Back half of a hand remote, 112 × 82 mm in outline, used indoors. Origin at mid-width on the back, x right, y away from the player, z toward the face.

- Front half: meets at z 15; 2.2 × 6.5 mm screws enter from the back at (±27, 29), (±42, -19), into bosses ending at z 21.
- Three AAA cells along x: y -18.8, -8, 2.8; axes z 7.2. With springs and 0.3 mm contact plates they fill 50.1 mm.
- Battery door: 54 × 47 × 1.6 mm, centred at (0, -6.5), with two hooks at its near edge and a 2.2 mm screw at (0, 12.8).
- Board: underside z 16.4; thumbs press sticks above it at (±31.5, 10.5).
- Front window: 41 × 8 mm, centred on the seam, back face y 36.5.
- Sounder: faces back at (-1, 18.5).

The hand here reacts a 50 N thumb push on the face. 200,000 a year.

The shell has to locate many things from one side, so I mould it in ABS, which is stiff and keeps its size. The sides are 1.9 mm thick and the back 1.7 mm. A lip 0.9 mm thick and 1.5 mm high lines up the two halves.

The battery bay is 50.1 × 32.4 mm, with ribs at its ends that form 0.4 mm slots for the contact plates, and low fins between the cells. The door lies in a recess with 0.2 mm round it.

Four hollow towers lift the case screws' heads to z 19, so that short 6.5 mm screws reach the front half's bosses.

Under each stick stands a cross of ribs, 5 mm wide at its foot, ending 0.1 mm below the board. The board closes that gap under a thumb and then bears on the housing. Two ribs, 11 mm deep, back the window's ends. Seven 1.8 mm holes round (0, 23) let the sound out; centred on the sounder they would run into the door's recess.

The part in build123d (millimetres):

```python
"""Bottom housing."""

import math
from functools import cache
from itertools import accumulate
from build123d import *

OUTLINE = [(0, 41.2, 6.9), (20, 40.4, 7), (34, 37.5, 6.8), (44.5, 31.3, 5.6), (51, 22, 3.8), (54.3, 10, 2.6), (55.8, -5, 2.3), (55.6, -17, 2.5),
           (52.5, -27, 3.6), (44.5, -34.8, 5.6), (34, -38.6, 6.3), (20, -40.5, 6.3), (0, -41.2, 6.3)]  # x, y and the bevel's width
BACK_KNEE, SEAM_Z, SHOULDER_Z, FACE_Z, BACK_BEVEL = 6.5, 15, 22, 28, 5.5
KNEE_EDGE = 6
BACK_EDGE = 4
CASE_WALL, SKIN, CASE_DRAFT, LIP_W, LIP_H, LIP_GAP = 1.9, 1.7, 1.5, 0.9, 1.5, 0.1
STICKS = [(-31.5, 10.5), (31.5, 10.5)]
LENS_W = 41
LENS_H = 8
LENS_BACK = 36.5
PCB_Z = 16.4
CASE_SCREWS = [(sx * x, y) for sx in (1, -1) for x, y in ((27, 29), (42, -19))]
CASE_SEAT_Z = 19
TOWER_TOP = 21
CASE_PILOT = 1.7
CASE_CLEAR = 2.5
CASE_BOSS = 4.6
CASE_WELL = 4.8
AAA_L = 44.3
AAA_PITCH = 10.8
BAY_Y, BAY_ROOF, BAY_WALL = -8, 12.6, 1.3
PLATE_T = 0.3
PLATE_SLOT = 0.4
PLATE_RIB = 1
RIB_H = 7
TAB_W = 2.6
DIMPLE_H = 0.7
SPRING_FITTED = 4.5
BAY_L, BAY_W = AAA_L + SPRING_FITTED + 2 * PLATE_T + DIMPLE_H, 3 * AAA_PITCH
SOUND_AT = (0, 23)
SOUND_HOLE = 1.8
SOUND_PITCH = 3
STAND_L, STAND_T, STAND_GAP = 5, 1.3, 0.1
BACKING_L, BACKING_T, BACKING_GAP = 11, 1.6, 0.05  # a rib behind each end of the front window takes a push or a fall on it
DOOR_W, DOOR_NEAR, DOOR_FAR, DOOR_GAP = 54, -30, 17, 0.2
DOOR_SCREW, DOOR_SEAT, DOOR_TAB_X, DOOR_TAB_W, DOOR_TAB_L = (0, 12.8), 2, 14, 6, 1.6
DOOR_SCREW_L = 9.5
DOOR_THREAD_L = 4.2
DOOR_PILOT_Z, DOOR_BOSS_Z = DOOR_SEAT + DOOR_SCREW_L - DOOR_THREAD_L, DOOR_SEAT + DOOR_SCREW_L + 0.5
ON_BASE = (Align.CENTER, Align.CENTER, Align.MIN)


def slope(degrees):
    return math.tan(math.radians(degrees))


def post(d, z0, z1, draft=1.0, at=(0, 0)):
    """A round post or core pin, d across at z0, that narrows toward z1."""
    high, base = abs(z1 - z0), Plane((*at, z0), x_dir=(1, 0, 0), z_dir=(0, 0, z1 - z0))
    return Solid.make_cone(d / 2, d / 2 - high * slope(draft), high, base) if draft else Solid.make_cylinder(d / 2, high, base)


def drafted(face, z0, z1, draft=1.0):
    """A plan outline at z0, drawn up or down to z1 with draft."""
    with BuildPart(mode=Mode.PRIVATE) as block:
        flat = Pos(0, 0, z0) * face
        extrude(flat if z1 > z0 else -flat, abs(z1 - z0), taper=draft)
    return block.part


def rounded(w, h, r, at=(0, 0)):
    """A rectangle with round corners, as a plan outline."""
    face = Face.make_rect(w, h)
    return Pos(*at) * (face.fillet_2d(r, face.vertices()) if r else face)


def case_section(z, inset, bevel=0.0, lean=0.0):
    """The housing's outline at a height, set in by inset plus a share of the bevel's width; lean adds a wall measured square to the bevel."""
    knots = [0, *accumulate(math.dist(a[:2], b[:2]) for a, b in zip(OUTLINE, OUTLINE[1:]))]
    half = lambda points, s: Edge.make_spline([(s * p.X, p.Y, z) for p in points], [Vector(s, 0, 0), Vector(-s, 0, 0)], parameters=knots, scale=False)
    base, points = half([Vector(x, y) for x, y, _ in OUTLINE], 1), []
    for x, y, width in OUTLINE:
        along = base.tangent_at((x, y, z))
        depth = inset + bevel * width + lean * math.hypot(1, width / (FACE_Z - SHOULDER_Z))
        points.append(Vector(x, y) + Vector(along.Y if x else 0, -along.X) * depth)
    return Face(Wire([half(points, 1), half(points, -1)]))


def level_edges(form, k):
    """The k-th of a form's level rims, counted from below."""
    return form.edges().filter_by(lambda e: e.length > 100).group_by(Axis.Z, tol_digits=1)[k]


def bottom_form(wall, skin):
    """The housing's outside (0, 0), or the room inside a wall and a back of these thicknesses; a room runs on past the seam."""
    top = TOWER_TOP if wall else SEAM_Z
    inset = lambda z: wall + (SEAM_Z - z) * slope(CASE_DRAFT if not wall else 0.6)
    with BuildPart(mode=Mode.PRIVATE) as form:
        knee = BACK_KNEE + 0.35 * wall
        loft([case_section(skin, BACK_BEVEL + 0.45 * wall), case_section(knee, inset(knee)), case_section(top, inset(top))], ruled=True)
        for k, radius in ((1, KNEE_EDGE), (0, BACK_EDGE)):
            fillet(level_edges(form, k), radius - wall)
    return form.part


def case_band(inset, z0, z1):
    return Solid.extrude(case_section(z0, inset), Vector(0, 0, z1 - z0))


def lens_notch():
    """The opening for the front window, half in each housing."""
    with BuildPart(mode=Mode.PRIVATE) as notch:
        with BuildSketch(Plane.XZ.offset(-LENS_BACK)):
            with Locations((0, SEAM_Z)):
                RectangleRounded(LENS_W + 0.4, LENS_H + 0.4, 2.7)
        extrude(amount=-8)
    return notch.part


def bay_form(grow):
    """The battery bay and the door's recess as seen from the back, grown by a wall."""
    with BuildPart(mode=Mode.PRIVATE) as bay:
        add(drafted(rounded(BAY_L + 2 * grow, BAY_W + 2 * grow, grow, (0, BAY_Y)), BAY_ROOF + grow, SKIN / 2 if grow else 0, -0.6))
        add(drafted(door_plan(DOOR_GAP + grow), SKIN / 2 if grow else 0, SKIN + grow, 0))
        add(post(CASE_WELL + 2.6 + 2 * grow, SKIN / 2, DOOR_SEAT + SKIN + grow, 0, DOOR_SCREW))
    return bay.part


def door_plan(grow):
    return rounded(DOOR_W + 2 * grow, DOOR_FAR - DOOR_NEAR + 2 * grow, 3 + grow, (0, (DOOR_FAR + DOOR_NEAR) / 2))


def door_tab_rooms():
    return [drafted(rounded(DOOR_TAB_W + 0.6, DOOR_TAB_L + 5, 0, (s * DOOR_TAB_X, DOOR_NEAR + 1.1)), SKIN, SKIN + 3, 0) for s in (1, -1)]


def plate_ribs():
    """Ribs on one end wall of the bay, behind which the contact plates slide."""
    wall_x, rib_x = BAY_L / 2, BAY_L / 2 - PLATE_SLOT - PLATE_RIB / 2
    with BuildPart(mode=Mode.PRIVATE) as ribs:
        for y in (-BAY_W / 2, AAA_PITCH / 2, BAY_W / 2):
            add(drafted(rounded(PLATE_RIB, 3, 0, (rib_x, y)), BAY_ROOF + 0.3, BAY_ROOF - RIB_H, 0.6))
            add(drafted(rounded(1.6, 1, 0, (wall_x - 0.2, y)), BAY_ROOF + 0.3, BAY_ROOF - RIB_H, 0.6))
    return ribs.part


BAY_ENDS = [Location((0, BAY_Y, 0), (0, 0, turn)) for turn in (0, 180)]


def tab_slits():
    """A notch in two corners of the bay lays a solder tab open to the iron."""
    return [end * drafted(rounded(3.2, TAB_W + 1.4, 0, (BAY_L / 2 + 0.5, AAA_PITCH)), BAY_ROOF - 0.1, BAY_ROOF + BAY_WALL + 0.1, 0) for end in BAY_ENDS]


@cache
def make_bottom_housing():
    with BuildPart() as housing:
        add(bottom_form(0, 0))
        add(case_band(LIP_W + LIP_GAP, SEAM_Z, SEAM_Z + LIP_H))
        add(bottom_form(CASE_WALL, SKIN), mode=Mode.SUBTRACT)
        add(lens_notch(), mode=Mode.SUBTRACT)
        # battery bay, the boss for the door's screw, four screw towers, and two ribs that back the front window
        backing_y = LENS_BACK - BACKING_GAP - BACKING_L / 2
        backing = [drafted(rounded(BACKING_T, BACKING_L, 0, (s * (LENS_W / 2 - 0.3), backing_y)), 0, SEAM_Z + 2, 0.6) & bottom_form(CASE_WALL / 2, SKIN / 2) for s in (1, -1)]
        add([bay_form(BAY_WALL) + post(CASE_BOSS, SKIN, DOOR_BOSS_Z, 1, DOOR_SCREW), *backing,
             *(post(CASE_WELL + 3.4, SKIN - 0.5, TOWER_TOP, 1, at) for at in CASE_SCREWS)])
        add([bay_form(0) + post(CASE_CLEAR + 0.1, SKIN, DOOR_PILOT_Z, 0.5, DOOR_SCREW) + post(CASE_PILOT, DOOR_PILOT_Z, DOOR_BOSS_Z, 0.5, DOOR_SCREW),
             *(post(CASE_WELL + 0.6, 0, CASE_SEAT_Z, 1, at) + post(CASE_CLEAR, 0, TOWER_TOP, 0, at) for at in CASE_SCREWS)], mode=Mode.SUBTRACT)
        # ribs for the contact plates, and fins between the cells
        add([*(end * plate_ribs() for end in BAY_ENDS),
             *(drafted(rounded(30, 1.2, 0, (0, BAY_Y + s * AAA_PITCH / 2)), BAY_ROOF + 0.3, BAY_ROOF - 2.8, 1) for s in (1, -1))])
        add([*door_tab_rooms(), *tab_slits()], mode=Mode.SUBTRACT)
        # a cross of ribs under each stick takes the thumb's push off the board
        add([drafted(rounded(w, h, 0, at), SKIN - 0.5, PCB_Z - STAND_GAP, 0.55) for at in STICKS for w, h in ((STAND_L, STAND_T), (STAND_T, STAND_L))])
        # the buzzer's sound holes
        with Locations(SOUND_AT):
            Cylinder(SOUND_HOLE / 2, SKIN, align=ON_BASE, mode=Mode.SUBTRACT)
            with PolarLocations(SOUND_PITCH, 6):
                Cylinder(SOUND_HOLE / 2, SKIN, align=ON_BASE, mode=Mode.SUBTRACT)
    return housing.part


result = make_bottom_housing()
```
